The outer half of a toy robot's right boot encloses a gearbox and rolls on wheels. Positions are ahead of or behind the ankle axis, up from the floor, and out from the boot's middle plane.

- Gearbox: its sleeve round the ankle pin ends 16.5 out; a 3.55 mm post, 27 ahead and 17 up, reaches 19 out. Its motor, 20.4 × 15.4 mm, lies 13 ahead and 13.2 up and reaches 20.1 out.
- Tyre: 24 mm across, 10.5 behind, from 16.8 to 20.4 out.
- Toe roller: half width 5.7, on a 2 mm pin 32 ahead and 6 up that ends 18 out.
- Ankle pin: 3 mm, 30 up, passing through.
- Link: half width 3.5, on a 3 mm pin 11 ahead and 30 up that ends 8 out.
- Shin: a 3.4 mm peg, 11 from the ankle axis and 45° below and ahead, swings by ±10° and must stop here.
- Spring: 5 mm across, stands 11.5 behind and 37 up, pressing with 5 N.
- Sole: a 1.4 mm plate screwed to the gearbox, 2.3 up, fills the floor from 24 ahead to 19.6 behind. It reaches 20.7 out, but from 0.5 behind on, where it passes the tyre, only 16.3.
- Motor's leads: two, 0.9 mm, leave upward at the middle plane, 4.6 behind.
- Inner half: two 2.3 × 8 mm tapping screws come through it, one 39 ahead and 15 up, one 18 behind and 28 up.
- On a 10° slope the robot, 385 g, must not tip backward over its wheels.
- 200,000 a year.

Tipping backward is the first problem here, since the tyres touch only 10.5 mm behind the ankle. A skid under the heel, 0.5 mm above the floor, reaches 27 mm behind it. It stays clear while the robot rolls level and catches it when it leans.

The rest is a matter of holding parts between two shells. ABS, moulded with a 1.7 mm wall, does it without slides. A boss at the ankle stops 0.1 mm from the gearbox's sleeve, and a 3.7 mm hole takes the gearbox's post, so closing the boot fixes the drive. Blind holes hold the roller's and the link's pins. The link's boss has a rib because the link pushes hard there.

The wheel arch is 26 mm across and ends 21.4 mm out, which leaves 1 mm beside the tyre and a little less round it, since the tyre grows when it is stretched on. A curved slot in the side wall ends the shin peg's swing. Half a seat with a spigot carries the spring. Two screw bosses face the inner half, so the outside stays clean.

CAD program (FreeCAD, mm):

```python
"""Right outer foot. X runs backward from 3 mm behind the ankle axis, Y up from the floor, Z from the boot's middle plane.
It is built outward along +Z and mirrored at the end, so the result lies on the -Z side."""

import math
import FreeCAD as App
import Part
from FreeCAD import Vector


def tan(degrees):
    return math.tan(math.radians(degrees))


WALL = 1.7
PIVOT_Y = -3
ANKLE_H = 30
ANKLE = (PIVOT_Y, ANKLE_H)
STRIDE = 10
SOLE_H = 2
SHOE = [(SOLE_H, -45.5, 25.3, 24.6, 24.6, 4.2, 4.2), (7, -47.3, 26.1, 25.8, 25.8, 4.4, 4.4), (12.5, -48.5, 26.3, 26.2, 26.2, 4.6, 4.6), (24, -46.3, 24, 24.2, 24.2, 4.2, 4.2)]
INSTEP = [(0, [(-30, 8), (-46, 8), (-46.3, 16), (-46, 24), (-39, 27), (-26, 29), (-14, 36.8), (6, 36.8), (15.5, 35), (23, 27), (24, 16), (23.5, 8), (8, 8), (-10, 8)]),
          (11, [(-30, 8.4), (-45.5, 8.4), (-45.8, 16), (-45.5, 23.6), (-38.6, 26.7), (-25.9, 28.7), (-13.9, 36.5), (6, 36.5), (15.3, 34.7), (22.7, 26.8), (23.7, 16), (23.2, 8.4), (8, 8.4), (-10, 8.4)]),
          (21.5, [(-30, 8.8), (-40, 8.8), (-40.5, 15.5), (-39, 21.5), (-33, 25), (-24, 27.5), (-13, 36), (5.5, 36), (13.5, 32.5), (21.8, 25), (23.2, 16), (22.7, 8.8), (8, 8.8), (-10, 8.8)]),
          (22.6, [(-22, 10), (-30, 10), (-31, 14), (-29.5, 18), (-24, 21), (-17, 24.5), (-10, 33.5), (3, 33.5), (10.5, 28), (18.5, 23), (21, 15.5), (20.5, 10), (8, 10), (-10, 10)])]
SHOE_TOP = [(-60, 24.5), (-45, 21, 20), (-29, 14.5, 25), (32, 14.5), (32, 40), (-60, 40)]
PILOT_D = 1.8
BOSS_D = 4.8
SOCKET, LEAD_IN = 0.8, 0.3
PIN_D = 3
THIN_PIN_D = 2
RUN = 0.2
PIN_PLAY = 0.1  # of the pins and balls that hold the robot upright
RELIEF = 0.5
FOOT_SCREWS = [((-42, 15), 13), ((15, 28), 14)]
FACE, FACE_GAP = 2, 0.2
TYRE_D = 24
WHEEL_W = 3.6
WHEEL_Z = 16.8
ARCH_GAP = 1
AXLE = (7.5, TYRE_D / 2)
CASE_Z, CASE_WALL = 7.1, 1.3
FLOOR_Z = CASE_Z + CASE_WALL
STAGE_Z = [FLOOR_Z + FACE_GAP + k * (FACE + FACE_GAP) for k in range(4)]  # output gear, second gear, first gear, lid
LID_Z = STAGE_Z[3]
CASE_HALF = LID_Z + CASE_WALL
CASE_POST = (-30, 17)
CASE_POST_Z = 19
IDLER_D, IDLER_W, IDLER_PLAY, IDLER_PIN_L = 12, 11.4, 0.5, 36
IDLER = (-35, IDLER_D / 2)
SOLE_FROM = -27.5
SOLE_TO = 17
SOLE_HALF = 20.9
SKID_H, SKID_HALF = 0.5, 8  # a skid under the heel catches the robot when it leans back, up to a slope of 10 degrees
SKID = [(19, 3.2), (21.5, SKID_H, 0.6), (24.2, SKID_H, 0.4), (24.2, 5.5)]
LINK_AHEAD = 11
LINK_T = 7
LINK_FOOT = (PIVOT_Y - LINK_AHEAD, ANKLE_H)
LINK_PIN_L = 16
LINK_CHEEK = LINK_T / 2 + RUN
ANKLE_STOP_R, ANKLE_STOP_ANGLE, ANKLE_STOP_D = 11, 225, 3.4
HEEL_SPRING = (8.5, 37)
HEEL_WIRE = 0.5
HEEL_D = 5
HEEL_GUIDE = 3
INSTEP_HALF = INSTEP[-1][0]
INSTEP_BLOCK, INSTEP_BLOCK_Z = [(-25.8, 24), (-4, 24), (-4, 41, 3), (-25.8, 41, 10)], 11
TOE_CAP, TOE_HALF = [(-52, 12.5), (-23, 12.5), (-23, 33), (-52, 33)], 20.5


def spline(poles, periodic=False):
    curve = Part.BSplineCurve()
    curve.buildFromPoles(poles, periodic, 3)
    return curve.toShape()


def smooth_loft(outlines):
    return Part.makeLoft(outlines, True, False, False, 8)


def section(y, x0, x1, depth, fullness, lean, tilt, skew, sink):
    """Half an outline across a limb: it leans in from the parting for draft, and starts `sink` beyond it."""
    half = (x1 - x0) / 2
    quarter = [(math.cos(t) ** (2 / fullness), math.sin(t) ** (2 / fullness)) for t in (k * math.pi / 10 for k in range(1, 5))]
    quarter = [(1, 0), (1, quarter[0][1] * 0.45), *quarter]
    crown = (2 + quarter[-1][1]) / 3
    lean = min(lean * depth / half, 0.5)
    spots = [(u * (1 - lean * v), v / crown) for u, v in [*quarter, (0, 1), *((-u, v) for u, v in quarter[::-1])]]
    poles = [Vector(x0 + half * (1 + u + skew * (1 - u * u)), y + tilt * z, z) for u, v in spots for z in [v * (depth + sink) - sink]]
    return Part.Wire([spline(poles), Part.LineSegment(poles[-1], poles[0]).toShape()])


def rounded(row, depth):
    """Rows that close an end over `depth`, flat with an edge of that radius."""
    y, x0, x1, low, high, *fullness = row
    rows = []
    for f in (0.2, 0.4, 0.6, 0.8, 0.93, 1):
        edge = depth * (1 - f)
        rows.append((y + depth * (1 - math.sqrt(1 - f * f)), x0 + edge, x1 - edge, low - edge, high - edge, *fullness))
    return rows


def even(rows, count):
    """Rows at even steps, on curves that pass through the given ones and never overshoot them."""
    steps = [math.hypot(b[0] - a[0], max(abs(v - u) for u, v in zip(a[1:5], b[1:5]))) for a, b in zip(rows, rows[1:])]
    rates = [[(v - u) / h for u, v in zip(a, b)] for a, b, h in zip(rows, rows[1:], steps)]
    slopes = [rates[0], *([2 * p * q / (p + q) if p * q > 0 else 0 for p, q in zip(a, b)] for a, b in zip(rates, rates[1:])), rates[-1]]
    run, out = [0], []
    for step in steps:
        run.append(run[-1] + step)
    for i in range(count):
        s = i * run[-1] / (count - 1)
        k = min(sum(r <= s for r in run), len(steps)) - 1
        t, h = (s - run[k]) / steps[k], steps[k]
        out.append([(1 + 2 * t) * (1 - t) ** 2 * a + t * (1 - t) ** 2 * h * p + t * t * (3 - 2 * t) * b + t * t * (t - 1) * h * q
                    for a, b, p, q in zip(rows[k], rows[k + 1], slopes[k], slopes[k + 1])])
    return out


def limb(rows, wall, start, skew, count):
    """One half of a smooth body, lofted along Y. With a wall it is the room inside, which runs past the parting and past an open end."""
    def slope(rows, k, i):
        a, b = rows[max(k - 1, 0)], rows[min(k + 1, len(rows) - 1)]
        return (b[i] - a[i]) / (b[0] - a[0])

    first, *others, last = [(r[0], *(r[i] + wall * math.hypot(1, slope(rows, k, i)) * (1 if i == 1 else -1) for i in range(1, 5)), *r[5:])
                            for k, r in enumerate(rows)]
    first = (first[0] + wall, *first[1:])
    last = (last[0] + (1 if wall else 0), *last[1:])
    rows, outlines = even([*rounded(first, max(start - wall, 1)), *others, last], count), []
    for k, (y, x0, x1, _, depth, _, fullness) in enumerate(rows):
        steep = min(math.hypot(1, max(abs(slope(rows, k, 1)), abs(slope(rows, k, 2)))), 5)
        tilt = tan(1) * (1 - 2 * (y - rows[0][0]) / (rows[-1][0] - rows[0][0]))
        outlines.append(section(y, x0, x1, depth, fullness, tan(1.6) * steep, tilt, skew, 0.3 + abs(wall) * 0.4))
    return smooth_loft(outlines)


def pillow(contours, wall=0.0, count=9):
    """One half of a smooth body, lofted along the pull through outlines that shrink toward its crown. With a wall it is the room inside."""
    nets = []
    for k, (depth, points) in enumerate(contours):
        net = [Vector(x, y, depth) for x, y in points]
        turn = math.copysign(1, sum(p.cross(q).z for p, q in zip(net, net[1:] + net[:1])))
        rise = 2 * k / (len(contours) - 1)
        sink = Vector(0, 0, wall * min(rise, 1) if k else abs(wall) * 0.4)
        nets.append([p + Vector(0, 0, turn).cross(after - before).normalize() * (wall * min(2 - rise, 1)) - sink
                     for before, p, after in zip(net[-1:] + net[:-1], net, net[1:] + net[:1])])

    def blend(nets, t):
        return nets[0] if len(nets) == 1 else blend([[p + (q - p) * t for p, q in zip(a, b)] for a, b in zip(nets, nets[1:])], t)

    return smooth_loft([Part.Wire([spline(blend(nets, k / (count - 1)), True)]) for k in range(count)])


def post(at, d, z0, z1, draft=0.6):
    """A round post or hole along Z, `d` across at z0; the draft narrows it toward z1."""
    length = abs(z1 - z0)
    cone = Part.makeCone(d / 2, d / 2 - length * tan(draft), length, Vector(*at, z0), Vector(0, 0, z1 - z0))
    return cone.rotated(Vector(*at, 0), Vector(0, 0, 1), 90)  # the seam of the link's boss lies inside its rib


def bore(at, d, mouth, end):
    """A deep hole for a pin, `d` across at its far end and wider toward its mouth."""
    return post(at, d, end, mouth, -0.55)


def outline(corners, z=0.0, inset=0.0):
    """A closed line through corners (x, y) or (x, y, radius), moved inward by `inset`."""
    points = [Vector(c[0], c[1], z) for c in corners]
    turn = math.copysign(1, sum(p.cross(q).z for p, q in zip(points, points[1:] + points[:1])))
    stops = []
    for k, corner in enumerate(corners):
        before, after = (points[k] - points[k - 1]).normalize(), (points[(k + 1) % len(points)] - points[k]).normalize()
        point = points[k] + Vector(0, 0, turn).cross(before + after) * (inset / (1 + before.dot(after)))
        if len(corner) == 2:
            stops.append([point])
            continue
        half_turn = math.acos(before.dot(after)) / 2
        radius = max(corner[2] - inset * turn * math.copysign(1, before.cross(after).z), 0.1)
        back = radius * math.tan(half_turn)
        stops.append([point - before * back, point + (after - before).normalize() * (radius / math.cos(half_turn) - radius), point + after * back])
    edges = []
    for here, following in zip(stops, stops[1:] + stops[:1]):
        if len(here) == 3:
            edges.append(Part.Arc(*here).toShape())
        edges.append(Part.LineSegment(here[-1], following[0]).toShape())
    return Part.Wire(edges)


def prism(corners, z0, z1, draft=0.6, inset=0.0):
    """A rib, pad or pocket along Z with that outline at z0; the draft narrows it toward z1."""
    if not draft:
        return Part.Face(outline(corners, z0, inset)).extrude(Vector(0, 0, z1 - z0))
    return Part.makeLoft([outline(corners, z0, inset), outline(corners, z1, inset + abs(z1 - z0) * tan(draft))], True, True)


def oblong(x0, x1, y0, y1):
    return [(x0, y0), (x1, y0), (x1, y1), (x0, y1)]


def turned(profile, at, rotation):
    """A body of revolution from corners (radius, along), turned about Y and then placed."""
    body = Part.Face(outline(profile)).revolve(Vector(0, 0, 0), Vector(0, 1, 0), 360)
    return body.transformed(App.Placement(at, rotation).toMatrix())


def arc_slot(about, radius, middle, pin_d, z, z0, z1):
    """The slot in which a pin ends the stride each way, where it lies at z; it widens from z0 toward z1."""
    swing = STRIDE - math.degrees(RUN / radius)
    first, last = math.radians(middle - swing), math.radians(middle + swing)
    centre = math.radians(middle)
    outlines = []
    for end in (z0, z1):
        half = pin_d / 2 + RUN + (end - z) * tan(1)

        def spot(r, angle, along=0.0):
            return Vector(about[0] + r * math.cos(angle) - along * math.sin(angle), about[1] + r * math.sin(angle) + along * math.cos(angle), end)

        inner, outer = radius - half, radius + half
        outlines.append(Part.Wire([Part.Arc(spot(outer, first), spot(outer, centre), spot(outer, last)).toShape(),
                                   Part.Arc(spot(outer, last), spot(radius, last, half), spot(inner, last)).toShape(),
                                   Part.Arc(spot(inner, last), spot(inner, centre), spot(inner, first)).toShape(),
                                   Part.Arc(spot(inner, first), spot(radius, first, -half), spot(outer, first)).toShape()]))
    return Part.makeLoft(outlines, True, True)


def half_space(side):
    return Part.makeBox(400, 600, 100, Vector(-200, -200, 0 if side > 0 else -100))


def within(features, middles):
    """Bosses and ribs, cut off where they reach the middle of their shell's wall."""
    outside = half_space(1)
    for middle in middles:
        outside = outside.cut(middle)
    return features[0].fuse(features[1:]).cut(outside)


def raised(corners, skin, z1):
    """A relief panel: what lies inside both an outline and a skin that is a little larger than the shell."""
    return prism(corners, 0, z1, 1).common(skin)


def hem(corners):
    """What is cut off a half shell to give an open end its edge, with draft."""
    return prism(corners, 0, 35, -1)


def boss(at):
    return post(at, BOSS_D, -SOCKET, 35, -0.6)


def led_in(at, d, mouth, end, draft=0.0):
    """A hole along Z with a lead-in chamfer at its mouth."""
    depth = end - mouth
    return turned([(0, 0), (d / 2 + LEAD_IN, 0), (d / 2, LEAD_IN), (d / 2 - depth * tan(draft), depth), (0, depth)],
                  Vector(*at, mouth), App.Rotation(Vector(1, 0, 0), 90))


def pilot(at, depth):
    return led_in(at, PILOT_D, -SOCKET, depth, 0.6)


def shoe(wall=0.0):
    return limb(SHOE, wall, start=2.5, skew=0.12, count=24)


def shoe_top(wall=0.0):
    return hem([(c[0], c[1] - wall, *c[2:]) for c in SHOE_TOP])


def instep_block(wall=0.0):
    return Part.makeLoft([outline(INSTEP_BLOCK, -(0.3 + wall), wall), outline(INSTEP_BLOCK, INSTEP_BLOCK_Z - wall, wall + 0.25)], True, True)


def foot_bodies(wall=0.0):
    return [shoe(wall).cut(shoe_top(wall)), pillow(INSTEP, wall), instep_block(wall)]


def foot_notches():
    """Openings for the sole, the tyres, the idler, the parallel link and the motor's leads."""
    return [prism(oblong(SOLE_FROM, SOLE_TO, -4, SOLE_H + WALL + 0.7), 0, SOLE_HALF),
            bore(AXLE, TYRE_D + 2 * ARCH_GAP, 0, WHEEL_Z + WHEEL_W + ARCH_GAP),
            prism(oblong(IDLER[0] - 6.3, SOLE_FROM + 1, -3, SOLE_H + WALL + 1.5), 0, IDLER_W / 2 + IDLER_PLAY),
            prism(oblong(LINK_FOOT[0] - 5.7, LINK_FOOT[0] + 5.7, 33, 46), 0, LINK_CHEEK),
            prism(oblong(-0.5, 3.7, 32, 42), 0, 2, 0)]


def foot_pockets():
    return [post(ANKLE, PIN_D + PIN_PLAY, CASE_HALF, 30, -0.8), post(LINK_FOOT, PIN_D, LINK_PIN_L / 2 + WALL, 30, -0.8),
            arc_slot(ANKLE, ANKLE_STOP_R, ANKLE_STOP_ANGLE, ANKLE_STOP_D, INSTEP_HALF - WALL, 20, 24)]


def foot_half():
    """Both halves carry the link's pin on a ribbed boss, and half of the heel spring's seat."""
    inner_z, pad, spigot = CASE_HALF + RUN / 2, HEEL_D / 2 + 0.9, HEEL_D / 2 - HEEL_WIRE - RUN
    body, *others = foot_bodies()
    # the seam of the heel spring's seat lies on the side that is cut away
    seat = turned([(0, -2.2), (pad, -2.2), (pad, -0.03), (spigot, 0), (spigot - 0.3, HEEL_GUIDE), (0, HEEL_GUIDE)],
                  Vector(*HEEL_SPRING, 0), App.Rotation(Vector(0, 1, 0), 90))
    foot = body.fuse([*others, prism(SKID, 0, SKID_HALF), seat])
    for skin in (shoe(-RELIEF).cut(shoe_top(-RELIEF)), pillow(INSTEP, -RELIEF)):
        foot = foot.fuse(raised(TOE_CAP, skin, TOE_HALF))
    for room in (half_space(-1), *foot_bodies(WALL)):
        foot = foot.cut(room)
    foot = foot.fuse(within([post(ANKLE, 6.4, inner_z, 30, -0.6), post(CASE_POST, 6.4, inner_z, 30, -0.6),
                             post(LINK_FOOT, 6.2, LINK_CHEEK, 30, -0.55), prism(oblong(LINK_FOOT[0] - 0.7, LINK_FOOT[0] + 0.7, ANKLE_H, 45), LINK_CHEEK, 30, -0.55),
                             prism([(IDLER[0] - 2.3, 1), (IDLER[0] + 2.3, 1), (IDLER[0] + 2.3, IDLER[1] + 2.3, 2.2), (IDLER[0] - 2.3, IDLER[1] + 2.3, 2.2)], IDLER_W / 2 + IDLER_PLAY, 30, -0.6),
                             *(boss(at) for at, _ in FOOT_SCREWS)], foot_bodies(WALL / 2)))
    foot = foot.cut([*foot_notches(), *foot_pockets(), led_in(CASE_POST, 3.7, inner_z, CASE_POST_Z + 0.3),
                     bore(IDLER, THIN_PIN_D, IDLER_W / 2, IDLER_PIN_L / 2 + 0.2), led_in(LINK_FOOT, PIN_D + PIN_PLAY, LINK_CHEEK, LINK_PIN_L / 2 + 0.2),
                     *(pilot(at, depth) for at, depth in FOOT_SCREWS)])
    return foot.removeSplitter()


piece = foot_half()

result = piece.mirror(Vector(0, 0, 0), Vector(0, 0, 1))
Part.show(result)
```
